For a stump grinder's turntable, a rear crosspiece that ties the engine bed to its supports and steadies the pump's mounting plate.
- Datum: swing axis and floor; x rearward, y right, z up.
- Ends at x = 175: engine bed, z 476 to 486; two upright supports 12 mm thick, outer faces at y -137 and 135, from z 446 up to the bed.
- The pump's mounting plate stands upright along y = -137, up to about z 800, and runs on rearward to about x 397.
- The pump's tensioning screw presses forward at y -111, z 602, on a face at x 185, with about 1.2 kN.
- Two loose bars, 30 x 10 mm, slide in from behind under the bed, centred at y -85 and 95.
- Three cable clips need M6 threads at y -38, 10 and 82, z 491.
- Hoses pass below z 440.
- Quantity: 300 a year.

Bed and supports end at one upright plane, and the pump's plate runs on past it along the left side, so one flat plate can join all three. It is 10 mm S355, laser-cut, tapped for the clips and welded in. Its thickness puts the rear face at x 185, where the tensioning screw presses.

The lower part spans the full 272 mm between the supports' outer faces, from z 446 to 500, and stays above the hoses. On the left a horn rises to z 780 along the pump's plate and braces it. It is about 60 mm wide at the screw and tapers to 25 at the top, since the load is low down. The screw acts 26 mm from the welded edge: 1,200 x 26 = 31 N m, or 19 MPa if 100 mm of the seam carries it. A 20 mm radius eases the inner corner at the horn's foot.

Two 36 x 13 mm windows under the bed let the bars in with 3 mm to spare at each side.

The part in FreeCAD (millimetres):

```python
"""Turntable back. Ties bed and risers together; its horn braces the pump's mounting plate, and takes the pump's jack screw.
Drawn flat: x here is the brief's y, y is its z, and z runs rearward from its x = 175."""

import math
import FreeCAD as App
import Part
from FreeCAD import Vector

CLIP_TAB = 24
ENGINE_Z = 486
BED_T = 10
EAR_LEFT = -137
RISER_RIGHT = 135
ENGINE_FEET = [(x, y) for y in (-85, 95) for x in (-118, 118)]
TURNTABLE_CLIPS, TURNTABLE_CLIP_Z = (-62, -14, 58), 491


def outline(points, corner=0):
    """A face through points; a third number, or else corner, rounds that corner."""
    corners = []
    for before, here, after in zip([points[-1], *points], points, [*points[1:], points[0]]):
        p, size = Vector(here[0], here[1], 0), here[2] if len(here) > 2 else corner
        a = (Vector(before[0], before[1], 0) - p).normalize()
        b = (Vector(after[0], after[1], 0) - p).normalize()
        half = a.getAngle(b) / 2
        reach = size / math.tan(half)
        middle = p + (a + b).normalize() * (size / math.sin(half) - size)
        corners.append((p + a * reach, middle, p + b * reach, size))
    edges = []
    for (start, middle, end, size), following in zip(corners, [*corners[1:], corners[0]]):
        if size:
            edges.append(Part.Arc(start, middle, end).toShape())
        if (following[0] - end).Length > 1e-6:
            edges.append(Part.LineSegment(end, following[0]).toShape())
    return Part.Face(Part.Wire(edges))


def holes(points, d):
    return [Part.makeCylinder(d / 2, BED_T, Vector(x, y, 0)) for x, y in points]


BED_Z = ENGINE_Z - BED_T

p = outline([(EAR_LEFT, 446), (RISER_RIGHT, 446), (RISER_RIGHT, 500, 8), (-45, 500, 20), (-75, 590, 40), (-112, 780, 8), (EAR_LEFT, 780)])
p = p.extrude(Vector(0, 0, BED_T))

slot = outline([(-18, -6.5), (18, -6.5), (18, 6.5), (-18, 6.5)], 2).extrude(Vector(0, 0, BED_T))
slots = [slot.translated(Vector(y, BED_Z - 6, 0)) for _, y in ENGINE_FEET[::2]]  # the nut bars go in here
p = p.cut(slots + holes([(y + CLIP_TAB, TURNTABLE_CLIP_Z) for y in TURNTABLE_CLIPS], 6))

result = p
Part.show(result)
```
